We need the rocking piece that turns a hand lever into pump strokes on a hydraulic jack. Datum is the pin that drives the pump's plunger, with the handle pointing forward.

- Plunger: a flat tongue 6 thick, 11 wide, standing 7 above the pin. Pin 6 mm.
- Link: also 6 thick, with a 7.5 mm end radius, on a second 6 mm pin 28 mm behind the first and level with it.
- Handle: a loose 20 mm tube, pushed in from the front. It must stop at a set depth.
- Pump body: 24 mm across, its top 7.5 mm below the datum. Your piece lands on it at the end of the downstroke.
- Oil tank: 28 mm to one side.

The hand pushes 384 N at 410 mm from the link's pin, which puts 5.6 kN on the plunger. It swings up 49 degrees. 3,000 a year, for oily, rough use.

The piece is a closed sleeve over two thin cheeks that grip 6 mm parts. Investment casting makes that in one piece, with 3 mm walls and no welds. I use 42CrMo4, hardened after the pin holes are drilled and reamed in line.

The bore is 20.5 for the 20 tube. Its axis lies 20.5 above the pins, so the tube passes 10.25 over them and clears the tongue's corners as it rocks. A 1.5 mm lip stops the tube 65 mm in.

The cheeks are 6.5 apart and close into a single web at the mouth. Each pin bears on 2 x 3 mm: 5.6 kN / (6 x 6) = 156 MPa. Just ahead of the slot the sleeve takes 384 N x 369 mm = 142 Nm, about 120 MPa.

The cheeks' lower edges are flat at 7.5 below the pins and land on the pump body.

The model, in CadQuery:

```python
"""Handle socket. Origin on the plunger's pivot."""

from math import sqrt
import cadquery as cq

PUMP_TOP = 70.5
PIVOT_Z = 78
PIVOT_ARM = 28
PIVOT_D = 6
LINK_T = 6
LINK_PLAY = 0.25
SOCKET_BORE, SOCKET_T, SOCKET_Z, SOCKET_FRONT, SOCKET_REAR, SOCKET_BEVEL, SOCKET_CORNER = 20.5, 3, 98.5, -30, 38, 11, 5
CHEEK_PINCH, CHEEK_OPEN = -22, -13
SOCKET_LIP = 1.5  # stops the handle
CHEEK_X = LINK_T / 2 + LINK_PLAY + SOCKET_T


def teardrop(r, offset=0):
    """A circle that runs out downward at 45 degrees into a rounded point."""
    side = r / sqrt(2)
    tip_r = SOCKET_T / 2
    tip_x = tip_r / sqrt(2)
    tip_y = -r * sqrt(2)
    return (
        cq.Workplane(SOCKET_MOUTH)
        .workplane(offset=offset)
        .moveTo(-side, -side)
        .threePointArc((0, r), (side, -side))
        .lineTo(tip_x, tip_y + tip_x)
        .threePointArc((0, tip_y + tip_r * (sqrt(2) - 1)), (-tip_x, tip_y + tip_x))
        .close()
    )


SOCKET_AXIS, SOCKET_R = SOCKET_Z - PIVOT_Z, SOCKET_BORE / 2 + SOCKET_T
SOCKET_MOUTH = cq.Plane(origin=(0, SOCKET_FRONT, SOCKET_AXIS), xDir=(-1, 0, 0), normal=(0, 1, 0))


def socket_form():
    """The socket's outside: a sleeve over two cheeks that close at the mouth."""
    cheek = [(SOCKET_T, SOCKET_FRONT), (SOCKET_T, CHEEK_PINCH), (CHEEK_X, CHEEK_OPEN), (CHEEK_X, SOCKET_REAR)]
    cheeks = (
        cq.Workplane("XY", origin=(0, 0, SOCKET_AXIS))
        .polyline(cheek + [(-x, y) for x, y in reversed(cheek)])
        .close()
        .extrude(PUMP_TOP - SOCKET_Z)
        .edges("|Z")
        .filter(lambda e: CHEEK_PINCH - 1 < e.Center().y < CHEEK_OPEN + 1)
        .fillet(2 * SOCKET_T)
        .edges("|X")
        .edges("<Z")
        .fillet(SOCKET_CORNER)
    )
    bevel = (
        cq.Workplane("YZ")
        .center(SOCKET_REAR, SOCKET_AXIS + SOCKET_R)
        .polygon(4, 2 * SOCKET_BEVEL)
        .extrude(2 * SOCKET_R, both=True)
    )
    return cheeks.union(teardrop(SOCKET_R).extrude(SOCKET_REAR - SOCKET_FRONT)).cut(bevel)


def socket_cores(past):
    """The handle's bore with its stop lip, and the slot between the cheeks; both run so far past the socket."""
    length = SOCKET_REAR - SOCKET_FRONT
    bore = (
        teardrop(SOCKET_BORE / 2, -past)
        .extrude(past + length - SOCKET_T)
        .union(teardrop(SOCKET_BORE / 2 - SOCKET_LIP).extrude(length + past))
    )
    slot = (
        cq.Workplane("XY", origin=(0, CHEEK_OPEN + SOCKET_T, PUMP_TOP - PIVOT_Z - past))
        .box(2 * (CHEEK_X - SOCKET_T), length + past, SOCKET_Z - PUMP_TOP + past, centered=(True, False, False))
        .edges("|Z")
        .fillet(SOCKET_T / 2)
    )
    return bore, slot


socket = socket_form()
for core in socket_cores(1):
    socket = socket.cut(core)

pivots = (
    cq.Workplane("YZ")
    .pushPoints([(0, 0), (PIVOT_ARM, 0)])
    .circle(PIVOT_D / 2)
    .extrude(2 * SOCKET_R, both=True)
)

result = socket.cut(pivots)
```
